Please design the lid for the upper side of a vehicle radio's cast body. It keeps out spray and dust and earths to the body. Datum: front face, centreline, top plane. Six M3 bosses end 2.8 mm below the top plane, at x/y ±56/10, ±56/96, -71/250 and 10/250. Countersunk heads with sealing spacers must end flush. A rubber lip reaches to 0.3 mm below the top plane; fold it 0.9 mm, against 0.1 N/mm. From y 3 to 112 the lid spans the body's 180 mm and covers its side walls (88 mm from centre) to the lower cover, 39.25 mm down. M4 bracket screws enter each side at y 14, 70 and 104, 28 mm down. Behind that, the opening runs from x -86.5 to 28.7, back to y 302.5. A connector flange at y 299.6 to 301.6 starts 8 mm down. We need 10,000 a year.

Folding the lip by 0.9 puts the inner face 1.2 below the top plane, so the sheet is 1.2 thick. I use galvanised steel, formed in a progressive die and powder coated.

Each screw sits in a dimple 1.6 deep. With the sheet's 1.2, its underside lands on the boss at 2.8, so the boss and not the screw's torque sets the fold. The undersides stay unpainted for the earth.

The skirts are 38.75 deep, 0.5 short of the lower cover, and have 5.5 holes that pass the M4 screws with play. Behind them the sheet narrows to a flat leg from x -86 to 28. A 2 mm relief parts the leg from the left skirt, so that the bend can end cleanly.

The rear edge lies 52 behind the last screws and would be floppy if flat. Over 58 of its width I turn it down by 7, which stiffens it and stops 1 above the connector's flange.

The part in FreeCAD (millimetres):

```python
"""Top cover, outer face down: x runs back from the body's front face, y across it (the brief's x), z down from the top plane."""

import math

import FreeCAD as App
import Part
from FreeCAD import Vector

W, L, H, CORNER = 180, 330, 60, 6
SIDES = (-1, 1)
STEP = 112
RIM = 4
BRACKET_Y = (14, 70, 104, 137, 182)
BRACKET_Z = 32
SHEET, COVER_FRONT, SKIRT_END, SEAM_Z = 1.2, 3.5, 111.5, 21
TOP_END, LEG_X, LIP_X, LIP = 302, (-86, 28), (-82, -24), 7  # rear lip
SKIRT_R = 1.5
RELIEF = 2
RELIEF_X = -83.5
DIMPLE, DIMPLE_DEEP, DIMPLE_HOLE, SKIRT_HOLE = 6.5, 1.6, 3.6, 5.5
FRONT_SCREWS = [(s * 56, 10) for s in SIDES]
TOP_SCREWS = FRONT_SCREWS + [(-56, 96), (56, 96), (-71, 250), (10, 250)]


def inside_covers(depth, x):
    """The room that lies so deep under a cover's outer face, from one x to the other, in the cover's own axes."""
    length = x[1] - x[0]
    room = Part.makeBox(length, W - 2 * depth, H - 2 * depth, Vector(x[0], depth - W / 2, depth))
    edges = [e for e in room.Edges if e.BoundBox.XLength > length / 2]
    return room.makeFillet(CORNER - depth, edges)


def prism(points, direction):
    return Part.Face(Part.makePolygon(points + points[:1])).extrude(direction)


def dimple(depth, x, y):
    return Part.makeCone(DIMPLE / 2 + DIMPLE_DEEP, DIMPLE / 2, DIMPLE_DEEP, Vector(x, y, depth))


def cover(side_view):
    """A channel along x, outer face on z = 0, whose skirts have this outline."""
    side = prism([Vector(x, -W, z) for x, z in side_view], Vector(0, 2 * W, 0))
    bottom = max(z for x, z in side_view)
    corners = [e for e in side.Edges if e.BoundBox.YLength > W and e.BoundBox.Center.z > bottom - 0.01]
    side = side.makeFillet(SKIRT_R, corners)
    return inside_covers(0, (0, L)).cut(inside_covers(SHEET, (0, L))).common(side)


def dimpled(blank, screws):
    return (
        blank.fuse([dimple(SHEET, x, y) for y, x in screws])
        .cut([dimple(0, x, y) for y, x in screws])
        .cut([Part.makeCylinder(DIMPLE_HOLE / 2, 2 * RIM, Vector(x, y, 0)) for y, x in screws])
    )


TOP_SKIRT = H - SEAM_Z - 0.25
LIP_ROOT = TOP_END - 2 * SHEET
LEG = [(SKIRT_END, RELIEF_X), (SKIRT_END + RELIEF, RELIEF_X), (SKIRT_END + RELIEF, LEG_X[0]), (LIP_ROOT - 1, LEG_X[0]), (LIP_ROOT - 1, LIP_X[0]), (LIP_ROOT, LIP_X[0]),
       (LIP_ROOT, LIP_X[1]), (LIP_ROOT - 1, LIP_X[1]), (LIP_ROOT - 1, LIP_X[1] + RELIEF), (TOP_END, LIP_X[1] + RELIEF), (TOP_END, LEG_X[1]), (SKIRT_END, LEG_X[1])]

leg = prism([Vector(x, y, 0) for x, y in LEG], Vector(0, 0, SHEET))


def lip_point(x, z):
    return Vector(x, LIP_X[0], z)


c = math.sqrt(0.5)
outer_start = lip_point(LIP_ROOT, 0)
outer_mid = lip_point(LIP_ROOT + 2 * SHEET * c, 2 * SHEET * (1 - c))
outer_end = lip_point(TOP_END, 2 * SHEET)
outer_tip = lip_point(TOP_END, LIP)
inner_tip = lip_point(TOP_END - SHEET, LIP)
inner_start = lip_point(TOP_END - SHEET, 2 * SHEET)
inner_mid = lip_point(LIP_ROOT + SHEET * c, SHEET * (2 - c))
inner_end = lip_point(LIP_ROOT, SHEET)
lip_outline = Part.Wire([
    Part.Arc(outer_start, outer_mid, outer_end).toShape(),
    Part.LineSegment(outer_end, outer_tip).toShape(),
    Part.LineSegment(outer_tip, inner_tip).toShape(),
    Part.LineSegment(inner_tip, inner_start).toShape(),
    Part.Arc(inner_start, inner_mid, inner_end).toShape(),
    Part.LineSegment(inner_end, outer_start).toShape(),
])
lip = Part.Face(lip_outline).extrude(Vector(0, LIP_X[1] - LIP_X[0], 0))

skirt_holes = [
    Part.makeCylinder(SKIRT_HOLE / 2, 2 * W, Vector(y, -W, H - BRACKET_Z), Vector(0, 1, 0))
    for y in BRACKET_Y if y < STEP
]

top = (
    cover([(COVER_FRONT, 0), (SKIRT_END, 0), (SKIRT_END, TOP_SKIRT), (COVER_FRONT, TOP_SKIRT)])
    .fuse([leg, lip])
    .cut(skirt_holes)
    .removeSplitter()
)

result = dimpled(top, TOP_SCREWS).removeSplitter()
Part.show(result)
```
